We need 2,000 a year of the plate that joins two guide rods at the front of a linear slide, carries the tool and takes the cylinder's push. Datum: drive line at the tool face; x across, y up, mm.

- Rods: 10 h6, x ±45, M6 thread in the end. Pitch within 0.01. Roll bends each joint with 19.3 Nm.
- Tool: M6 at x ±25, y ±10; 9 mm centring sleeves over M4 threads at x ±25; 7 mm sleeves with M5 through at x ±16.5; 5 mm dowels at x ±35. Tools may also be screwed on from behind.
- Coupling: grips a 5 mm web whose front lies 10 behind the face. Its 9 mm neck floats 1.5 all round, its 18 mm disc likewise. Thrust 105 N.
- Stop: the housing's front, which has 17 mm bores round the rods.
- Aluminium housing, 0 to 50 °C.
- Room: 135 wide, 55 high.

The rod pitch must follow an aluminium housing from 0 to 50 °C, so the plate is aluminium too: 6061-T6, milled from flat bar and anodised, with the rod seats masked. It measures 118 x 40 x 15 mm.

The 19.3 Nm at each rod decides the seats. They are 9.97 H7 and 10 mm deep, for a press of 0.006 to 0.03 mm, with a counterbored M6 screw from the front. Head, 2.5 mm of metal and seat need 19 mm, so a 4 mm boss stands on the back round each rod instead of a thicker plate. Each boss is 26 mm tall, to meet the housing above and below its 17 mm bore, and 13.5 mm wide, which clears the dowel holes.

The coupling gets a recess 24 mm across and 10 deep, with a 12 mm hole through the web. Behind the M5 holes the counterbores stop at 4 mm, because they reach under the recess and 1 mm must remain.

The part in CadQuery (millimetres):

```python
"""Yoke plate."""

import math
import cadquery as cq

ROD_PITCH = 90
CROWN_FLAT = 100  # housing and yoke are flat over this width and fall away beyond it
CROWN_R = 50
EDGE_R = 0.5  # long edges of the sections
LEAD_IN = 0.3
M4 = 4
M4_SINK, M4_SINK_DEPTH = 8, 4.4
M5_CLEAR = 5.5
M5_SINK = 9.5
M6 = 6
M6_CLEAR = 6.6
M6_SINK, M6_SINK_DEPTH = 11, 6.5
SEAT_9, SEAT_9_DEPTH = 9, 2.1
SEAT_7, SEAT_7_DEPTH = 7, 1.6
ROD_D = 10  # h6 over its hard chrome, 60 HRC
YOKE_W, YOKE_H, YOKE_T = 118, 40, 15
RECESS_D, RECESS_DEPTH, RECESS_CHAMFER = 24, 10, 0.5
TOOL_HOLES = (50, 20)  # four M6; the two M4 lie between them
THROUGH_PITCH = 33
THROUGH_SINK_DEPTH = 4  # leaves a wall to the recess; M5 heads then stand 1 proud, well under the bosses
DOWEL_PITCH, DOWEL_D = 70, 5  # H7, for pins ISO 8734
BOSS_L, BOSS_W, BOSS_H = 26, 13.5, 4  # upright on the back, round each rod; longer than the bushing bore is wide
ROD_SEAT_DEPTH = 10  # the seat's wall takes 19 Nm, the rated roll at full stroke, with 190 MPa
ROD_PRESS = 0.03  # 0.006 at the least, which holds the rod with 3.5 Nm while its screw is turned
ROD_SEAT_D = ROD_D - ROD_PRESS  # H7
FLOAT = 1.5  # all round the neck; the rated payload sags the yoke by 0.9 at full stroke
NECK_D = 9
SIDES = (-1, 1)
ROD_PLACES = [(s * ROD_PITCH / 2, 0) for s in SIDES]
TOOL_PLACES = [(s * TOOL_HOLES[0] / 2, t * TOOL_HOLES[1] / 2) for s in SIDES for t in SIDES]
CENTRING_PLACES = [(s * TOOL_HOLES[0] / 2, 0) for s in SIDES]
THROUGH_PLACES = [(s * THROUGH_PITCH / 2, 0) for s in SIDES]
DOWEL_PLACES = [(s * DOWEL_PITCH / 2, 0) for s in SIDES]


def crowned(width, height):
    """The outline of housing and yoke: a bar whose top and bottom arch inward toward its ends."""
    flat, end = CROWN_FLAT / 2, width / 2
    side = height / 2 - CROWN_R + math.sqrt(CROWN_R**2 - (end - flat) ** 2)
    return (
        cq.Workplane("XY")
        .moveTo(-flat, height / 2)
        .lineTo(flat, height / 2)
        .radiusArc((end, side), CROWN_R)
        .lineTo(end, -side)
        .radiusArc((flat, -height / 2), CROWN_R)
        .lineTo(-flat, -height / 2)
        .radiusArc((-end, -side), CROWN_R)
        .lineTo(-end, side)
        .radiusArc((-flat, height / 2), CROWN_R)
        .close()
    )


front = cq.Workplane("XY")
back = cq.Workplane("back", origin=(0, 0, -YOKE_T))
boss_end = cq.Workplane("back", origin=(0, 0, -YOKE_T - BOSS_H))

yoke = crowned(YOKE_W, YOKE_H).extrude(-YOKE_T).faces("<X or >X").edges("|Z").fillet(EDGE_R)
# Bosses that deepen the rod seats
yoke = yoke.copyWorkplane(back).pushPoints(ROD_PLACES).slot2D(BOSS_L, BOSS_W, 90).extrude(BOSS_H)

yoke = (
    yoke.copyWorkplane(front)
    # Coupling recess, and the hole in which the coupling floats
    .pushPoints([(0, 0)])
    .cskHole(RECESS_D, RECESS_D + 2 * RECESS_CHAMFER, 90, RECESS_DEPTH)
    .pushPoints([(0, 0)])
    .hole(NECK_D + 2 * FLOAT, YOKE_T)
    # Rod screws
    .pushPoints(ROD_PLACES)
    .cboreHole(M6_CLEAR, M6_SINK, M6_SINK_DEPTH, YOKE_T)
    # Rod seats
    .copyWorkplane(boss_end)
    .pushPoints(ROD_PLACES)
    .cskHole(ROD_SEAT_D, ROD_SEAT_D + 2 * LEAD_IN, 90, ROD_SEAT_DEPTH)
    # Tool face: M6 threads, M4 threads and M5 through holes in centring seats, dowel holes
    .copyWorkplane(front)
    .pushPoints(TOOL_PLACES)
    .hole(M6, YOKE_T)
    .pushPoints(CENTRING_PLACES)
    .cboreHole(M4, SEAT_9, SEAT_9_DEPTH, YOKE_T)
    .pushPoints(THROUGH_PLACES)
    .cboreHole(M5_CLEAR, SEAT_7, SEAT_7_DEPTH, YOKE_T)
    .copyWorkplane(back)
    .pushPoints(DOWEL_PLACES)
    .cskHole(DOWEL_D, DOWEL_D + 2 * LEAD_IN, 90, YOKE_T)
    # Room for the heads of screws that hold a tool from behind: M5 in the through holes, M4 through the M6 threads' 5 mm core
    .pushPoints(THROUGH_PLACES)
    .hole(M5_SINK, THROUGH_SINK_DEPTH)
    .pushPoints(TOOL_PLACES)
    .hole(M4_SINK, M4_SINK_DEPTH)
)

result = yoke
```
